- One of four legs that join a spraying aircraft's body to its landing skids and carry its spray tank.
- Datum: the floor of the socket at the top. All distances run down the leg, which leans 18 degrees.
- The socket is lined to a bore of 32.2 mm. An M5 bolt crosses it 29 mm below the datum.
- A tank fitting, 70 mm long with a 32.2 mm bore, is centred at 320 mm and tied to the opposite leg. It must slide on from the end.
- The foot fitting has a 32.2 mm bore with its floor at 881 mm. The skid's axis is 19 mm further.
- Worst landing: 960 N upward at the skid, which may slide freely sideways.
- Wet, with farm chemicals. 160 a year.

A sliding skid is the hard case, because the leg then bends over the tank fitting. Across the leg, 960 N gives 960 x sin 18° = 297 N. The fitting's lower edge is 545 mm from the skid's axis, so the moment there is 162 N m.

The bores ask for a 32 mm tube. With a 1.2 mm wall its section modulus is 862 mm³ and the bending stress 188 MPa. I choose drawn 7075-T6, which yields near 500 MPa, so a rough landing should not leave a bent leg.

The tube is sawn to 881 mm, so both ends bear on their floors and landing loads bypass the bolt. One 5.5 mm cross hole, drilled in a jig 29 mm from the top, keeps the leg from dropping out in flight. It has no steps or swellings, so the fittings slide on. Black anodising protects it.

The model, in CadQuery:

```python
"""Leg. Its foot end is at z = 0; its top, at z = LEG_L, meets the brief's datum."""

import math
import cadquery as cq

ARM_Z = 940
PLATE_T, BODY_H = 2, 72
FLOOR_Z = ARM_Z - BODY_H / 2
LOW_Z = FLOOR_Z - PLATE_T
SPLAY = 18
LEG_D = 32
LEG_WALL = 1.2
FOAM_D = 52
SKID_Z = FOAM_D / 2
COS_SPLAY = math.cos(math.radians(SPLAY))
LEG_REACH = (LOW_Z - SKID_Z) / COS_SPLAY
LEG_SOCKET_HEAD = 21
LEG_START = 19
LEG_BOLT_Z = -50
CLEAR = {3: 3.4, 4: 4.5, 5: 5.5, 6: 6.6, 8: 9}

LEG_L = LEG_REACH - LEG_SOCKET_HEAD - LEG_START
d = LEG_D
wall = LEG_WALL
length = LEG_L

z = length + LEG_SOCKET_HEAD + LEG_BOLT_Z
part = cq.Workplane("XY").circle(d / 2).circle(d / 2 - wall).extrude(length)
bolt_hole = (
    cq.Workplane("XZ", origin=(0, 0, z)).circle(CLEAR[5] / 2).extrude(d, both=True)
)

result = part.cut(bolt_hole)
```
